Close the gap where a valve's spindle comes out of its aluminium bonnet, and give the handwheel something to stop on. Heights are from the bonnet's top face.

- Bonnet: 22 mm hole through a 6 mm thick roof, with a 0.5 mm chamfer on top.
- Spindle: 14 mm thread, turning and rising through the middle; it must not rub.
- Drive nut: its neck ends 4.5 mm below the top face, inside the hole.
- Handwheel: aluminium hub, 32 mm across, underside 8.5 mm above the top face with the valve shut. With the mechanism on the bench the wheel can be wound further down; it must stop within 7 mm, before the bellows is overstretched.
- Load: up to 5 kN downwards from the hub.
- Indoor air, warm at bake-out. No access from below to fasten it.

A flanged bush pressed in from above needs no fastening from below. Its spigot is 22.04 mm, knurled to grip the hole, and 4 mm long, which keeps it 0.5 mm clear of the nut's neck.

The head is 25 mm across and stands 3 mm high, so the hub meets it after 5.5 mm of overtravel. The 14.5 mm bore leaves 0.25 mm a side round the spindle: enough not to rub, and small enough to keep coarse dirt out.

The head rests on the bonnet outside the hole's chamfer, between 23 and 25 mm diameter. At 5 kN that is 5000 / 75 = 67 MPa, which hard 6061 aluminium bears.

It is turned from 304L. The hub turns as it lands, and aluminium rubbing on aluminium would gall; stainless steel also keeps its finish where hands and cloths reach it.

The model, in FreeCAD:

```python
"""Collar."""

import FreeCAD as App
import Part
from FreeCAD import Vector

EDGE = 0.5
PRESS = 0.04  # interference of press fits
BONNET_BORE = 22
COLLAR_D, COLLAR_H = 25, 3
COLLAR_BORE, COLLAR_SPIGOT = 14.5, 4  # the spigot is knurled

spigot = (BONNET_BORE + PRESS) / 2
collar = Part.makeCylinder(COLLAR_D / 2, COLLAR_H).multiFuse([
    Part.makeCylinder(spigot, COLLAR_SPIGOT - EDGE, Vector(0, 0, EDGE - COLLAR_SPIGOT)),
    Part.makeCone(spigot - EDGE, spigot, EDGE, Vector(0, 0, -COLLAR_SPIGOT)),
])
bore = Part.makeCylinder(COLLAR_BORE / 2, COLLAR_SPIGOT + COLLAR_H + 2, Vector(0, 0, -COLLAR_SPIGOT - 1))
collar = collar.cut(bore).removeSplitter()

result = collar
Part.show(result)
```
